- Carries the mop cloth under a robot's rear water box. The user takes it off by hand, under 20 N. 100,000 a year.
- Datum: robot's centre on the floor, y forward.
- Cloth 3 thick, pressed to 2; wiped width at least 250.
- Box underside at height 13.7; rear wall radius 173.0 at the height of the recesses.
- Two lugs at x ±80, 12 wide: a toe at height 10, open to the front, back wall at y −85.3, front edge at y −82.3.
- Two recesses in the rear wall at x ±61: 26 wide, heights 16.3 to 19.2, 0.8 deep.
- Hollow posts, 5.9 bore, at (−58, −127) and (30, −127).
- Water drips at x ±29 and ±87, y −92.
- Under the box hang a water channel (x ±90, y −103 to −89, down to height 10.9, its four drip spouts to 9.7) and a foot 4.4 across at (0, −120), down to height 8.
- Beside the box, and in front of it from y −79, the chassis is 11 above the floor out to radius 157; from there it slopes up to 20 at radius 172. The wheel wells end at y −38.
- A door bar may push it back with 26 N.
- Always wet.

The plate must hold a wet cloth flat and come off without tools. It is moulded in PC, which stays stiff in water and lets the clips bend.

It is 292 mm wide and 2 mm thick, with its underside 2 mm above the floor. Ribs stand up to the box and take the cloth's pressure. Those in the wings end 1.5 to 2 mm under the flat part of the chassis.

The front hangs on two hooks, and the rear swings up. A push of 26 N goes first through two tapered pegs into the posts: they have 0.14 mm of play, the hooks 0.36. The peg nearer the middle takes 17 N on a 9.7 mm lever; at its root, 5.8 mm across with a 2.3 mm bore, that gives about 9 MPa. Should the hooks have to take it all, 13 N on a 7 mm lever, on a stem 10 × 1.6 mm at its root, gives about 22 MPa.

At the rear a rim carries two clips, 30 mm wide, freed by slits. Their barbs have a ramp each way, 45° underneath, so a pull opens them. I expect about 16 N, to be tested. Thumb pads show where to pull. Windows in the floor let the mould form barbs and hooks without slides, and four 5 mm holes pass the water.

The model, in build123d:

```python
"""Mop plate."""

from functools import cache
from math import acos, degrees, radians, tan
from build123d import *

THIN = 2.0
FINE = 1.6
DRAFT, RIB_DRAFT, SHUT_OFF = 1.0, 0.6, 4  # the last where steel shuts on steel
CORNER_R, ROOT_R = 1, 0.6  # inside corners between walls, and at the roots of ribs
PLAY = 0.3
BODY_R = 175
RIM_Z = 79
FLOOR_Z = 11
LEDGE_X = 94.5
BIN_Z = 13.7
COVER_SCREWS = [(-78, -52), (-58, -127), (30, -127), (-47, -153), (91.5, -126)]
NOZZLE_AT = (-83, -100)
MOP_Y, MOP_X, MOP_Z, MOP_RIM_Z, MOP_R, CLIP_X, CLIP_W, CLIP_Z = -62, 146, 2, 19, 175.2, 61, 30, 16.4
CLIP_PAD, CLIP_PAD_Z = (20, 1.2), 16
CLIP_RAMP_Z = (CLIP_Z - 0.3, CLIP_Z + 0.7)  # a 45 degree ramp under each barb lets the plate pull off by hand
MOP_HOOK_X, MOP_HOOK_W, MOP_HOOK_Y, MOP_HOOK_Z, MOP_RIB_Y = 80, 12, (-85.3, -82.3), 10, -110  # the plate's front hangs on two lugs
LANE_PITCH = 4
DRIP_PITCH = 58
LANES_Y = [NOZZLE_AT[1] + k * LANE_PITCH for k in range(3)]
DRIPS = [(k * DRIP_PITCH, LANES_Y[2]) for k in (-1.5, -0.5, 0.5, 1.5)]
CUT, COMMON, ASIDE = Mode.SUBTRACT, Mode.INTERSECT, Mode.PRIVATE


def lean(height, angle=RIB_DRAFT):
    return height * tan(radians(angle))


def about(size, middle=0):
    return middle - size / 2, middle + size / 2


def level(z):
    return Plane.XY.offset(z)


def drafted(amount, taper=DRAFT, mode=Mode.ADD, sketch=None, both=False):
    """Extrudes a level sketch, narrowing by the taper on the way; both: on the other side of the robot too."""
    solids = extrude(sketch, amount, dir=(0, 0, 1), mode=ASIDE).solids()
    for k, solid in enumerate(solids if taper else []):
        ends = solid.faces().filter_by(Plane.XY).sort_by(Axis.Z)
        neutral = Plane(ends[0 if amount > 0 else -1].center(), z_dir=(0, 0, amount))
        solids[k] = solid.draft([face for face in solid.faces() if face not in ends], neutral, taper)
    add([*solids, *(solid.mirror(Plane.YZ) for solid in solids if both)], mode=mode)


def block(xs, ys, zs, taper=RIB_DRAFT, r=0, mode=Mode.ADD, both=False):
    """A rectangle, true to size at the first z and drafted toward the second."""
    with BuildSketch(level(zs[0])) as base:
        with Locations((sum(xs) / 2, sum(ys) / 2)):
            size = abs(xs[1] - xs[0]), abs(ys[1] - ys[0])
            RectangleRounded(*size, r) if r else Rectangle(*size)
    drafted(zs[1] - zs[0], taper, mode, base.sketch, both)


def posts(points, d, zs, taper=RIB_DRAFT, mode=Mode.ADD):
    """Round bosses or cored holes: d across at the first z, narrowing toward the second."""
    height = abs(zs[1] - zs[0])
    planes = [Plane((x, y, zs[0]), (1, 0, 0), (0, 0, zs[1] - zs[0])) for x, y in points]
    add([Solid.make_cone(d / 2, d / 2 - lean(height, taper), height, p) if taper else Solid.make_cylinder(d / 2, height, p) for p in planes], mode=mode)


def holes(points, d, zs):
    posts(points, d, zs, 0, CUT)


def turned(profile, rounds=(), mode=Mode.ADD, angles=(0, 360)):
    """Revolves a profile of (r, z) about z; rounds: (corner's number, radius)."""
    with BuildSketch(Plane.XZ.rotated((0, 0, angles[0]))) as section:
        Polygon(*profile, align=None)
        for k, radius in rounds:
            fillet(section.vertices().sort_by_distance(profile[k])[0], radius)
    add(revolve(section.sketch, Axis.Z, angles[1] - angles[0], mode=ASIDE), mode=mode)


def across(profile, xs, mode=Mode.ADD, both=False):
    """Extrudes a profile of (y, z) from one x to another."""
    with BuildSketch(Plane.YZ.offset(xs[0])) as section:
        Polygon(*profile, align=None)
    solid = extrude(section.sketch, xs[1] - xs[0], dir=(1, 0, 0), mode=ASIDE).solid()
    add([solid, solid.mirror(Plane.YZ)] if both else solid, mode=mode)


def corners(shape, inside=True):
    """The sharp edges in a shape's inside corners, or else those that stand out."""
    sides = {}
    for face in shape.faces():
        for edge in face.edges():
            normal = face.normal_at(edge @ 0.5)
            sides.setdefault(edge, []).append((normal, normal.cross(edge % 0.5)))
    return ShapeList(edge for edge, met in sides.items() if len(met) == 2 and met[0][1].dot(met[1][0]) * (1 if inside else -1) > 0.55)


def on_level(edges, *zs):
    return [edge for edge in edges if any(all(abs((edge @ t).Z - z) < 0.01 for t in (0, 0.5, 1)) for z in zs)]


def round_roots(piece, zs, r=CORNER_R, keep=None):
    """Rounds the inside corners at those heights; keep: which of them."""
    fillet(list(filter(keep, on_level(corners(piece.part), *zs))), r)


def stand_on_floor(walls, z, r=CORNER_R):
    """Gives walls a sole that will lie in the floor at that height, and rounds their roots."""
    size = walls.part.bounding_box()
    block(about(size.size.X + 4, size.center().X), about(size.size.Y + 4, size.center().Y), (z - 1, z), 0)
    round_roots(walls, [z], r)


def mop_plan(z, grow=0):
    with BuildSketch(level(z)) as plan:
        with Locations(Rot(Z=90)):
            Circle(MOP_R)
        with Locations((0, MOP_Y + grow)):
            Rectangle(2 * (MOP_X + grow), 200, align=(Align.CENTER, Align.MAX), mode=COMMON)
        fillet(plan.vertices(), 6)
    return plan.sketch


def clip_barbs(zs, radii):
    """The two sectors of the mop plate's rim that catch the box."""
    with BuildPart() as barbs:
        turned([(r, z) for r, z in zip(radii, zs)], angles=(-180, 0))
        block(about(CLIP_W - 6, CLIP_X), (-200, -100), (0, RIM_Z), 0, mode=COMMON, both=True)
    return barbs.part


def clip_windows():
    """The room under the barbs, which is open to the floor; its free sides lean for the mould's shut-off."""
    inner, (foot, top) = MOP_R - THIN, CLIP_RAMP_Z
    with BuildPart() as windows:
        turned([(inner - 1.4 - lean(top - MOP_Z, SHUT_OFF), MOP_Z), (inner + 0.25, MOP_Z), (inner + 0.1, foot), (inner - 0.9, top), (inner - 1.4, top)], angles=(-180, 0))
        block(about(CLIP_W - 6, CLIP_X), (-200, -100), (top + 0.5, MOP_Z), -SHUT_OFF, mode=COMMON, both=True)
    return windows.part


def mop_hook_windows():
    """The room under the toes of the plate's hooks, which is open to the floor; its sides lean likewise."""
    toe, face = MOP_HOOK_Z + 0.1, MOP_HOOK_Y[1] + PLAY
    with BuildPart() as windows:
        block(about(MOP_HOOK_W - 1.6, MOP_HOOK_X), (MOP_HOOK_Y[0] - 0.2, face), (toe, MOP_Z), -SHUT_OFF, both=True)
    return windows.part


@cache
def make_mop_plate():
    top, inner = MOP_Z + THIN, MOP_R - THIN
    with BuildPart() as plate:
        drafted(MOP_RIM_Z - MOP_Z, sketch=mop_plan(MOP_Z))
        turned([(0, top), (inner - lean(MOP_RIM_Z - top), top), (inner, MOP_RIM_Z), (0, MOP_RIM_Z)], [(1, CORNER_R)], CUT)  # a rim stays at the rear
        block((MOP_X - 8, BODY_R), (-200, 0), (top, MOP_RIM_Z), -DRAFT, mode=CUT, both=True)
        for x in about(CLIP_W + 1.5, CLIP_X):  # slits that free the clips
            block(about(1.5, x), (-200, -100), (top + 2, MOP_RIM_Z + 1), -DRAFT, mode=CUT, both=True)
        add(clip_barbs((CLIP_Z - 0.5, CLIP_Z - 0.5, CLIP_Z + 1.1, MOP_RIM_Z - 0.2, MOP_RIM_Z - 0.2), (inner + 0.6, inner - 0.8, inner - 0.8, inner + 0.2, inner + 0.6)))
        add(clip_windows(), mode=CUT)
        with BuildPart():  # a thumb pad on each clip
            for x in about(2 * CLIP_X):
                with Locations(Rot(Z=-degrees(acos(x / MOP_R))) * Pos(MOP_R - 1)):
                    across([(-CLIP_PAD[0] / 2, MOP_Z), (CLIP_PAD[0] / 2, MOP_Z), (CLIP_PAD[0] / 2 - 1, CLIP_PAD_Z - 3), (CLIP_PAD[0] / 2 - 4, CLIP_PAD_Z), (4 - CLIP_PAD[0] / 2, CLIP_PAD_Z), (1 - CLIP_PAD[0] / 2, CLIP_PAD_Z - 3)], (-1, 4))
            turned([(inner + 0.8, MOP_Z), (MOP_R + CLIP_PAD[1], MOP_Z), (MOP_R + CLIP_PAD[1] - 0.3, CLIP_PAD_Z - 2), (MOP_R - 0.4, CLIP_PAD_Z + 0.5), (inner + 0.8, CLIP_PAD_Z + 0.5)], mode=COMMON)
        with BuildPart() as ribs:
            # the ribs that bear on the box, and pegs in its posts, tapered so that they swing in
            block(about(2 * 88), about(FINE, MOP_RIB_Y), (top, BIN_Z))
            for x, y in ((46, -160), (86, -142)):
                block(about(FINE, x), (y, MOP_RIB_Y), (top, BIN_Z - 0.1), both=True)
            posts(COVER_SCREWS[1:3], 5.8, (top, BIN_Z))
            # the wings' ribs
            for y in (MOP_Y - 6, -92):
                block((LEDGE_X + 4, MOP_X - 8), about(FINE, y), (top, FLOOR_Z - 2), both=True)
            for x, y in ((MOP_X - 8, -101), (LEDGE_X + 4, -135)):
                block(about(FINE, x), (y, MOP_Y - 6 + FINE / 2), (top, FLOOR_Z - 1.5), both=True)
            stand_on_floor(ribs, top, ROOT_R)
            block(about(2 * BODY_R), (-200, 0), (top, MOP_Z), 0, mode=CUT)
        posts(COVER_SCREWS[1:3], 5.8 - 2 * lean(BIN_Z - top), (BIN_Z, BIN_Z + 4), 10)
        posts(COVER_SCREWS[1:3], 2.6, (BIN_Z + 4, top), mode=CUT)
        # holes under the water drips, and the hooks that hang on the box's lugs
        holes(DRIPS, 5, (MOP_Z, top))
        block(about(MOP_HOOK_W - 2, MOP_HOOK_X), (MOP_HOOK_Y[0] + PLAY, MOP_HOOK_Y[1] + PLAY + THIN), (top, MOP_HOOK_Z + THIN), both=True)
        add(mop_hook_windows(), mode=CUT)
    return plate.part


result = make_mop_plate()
```
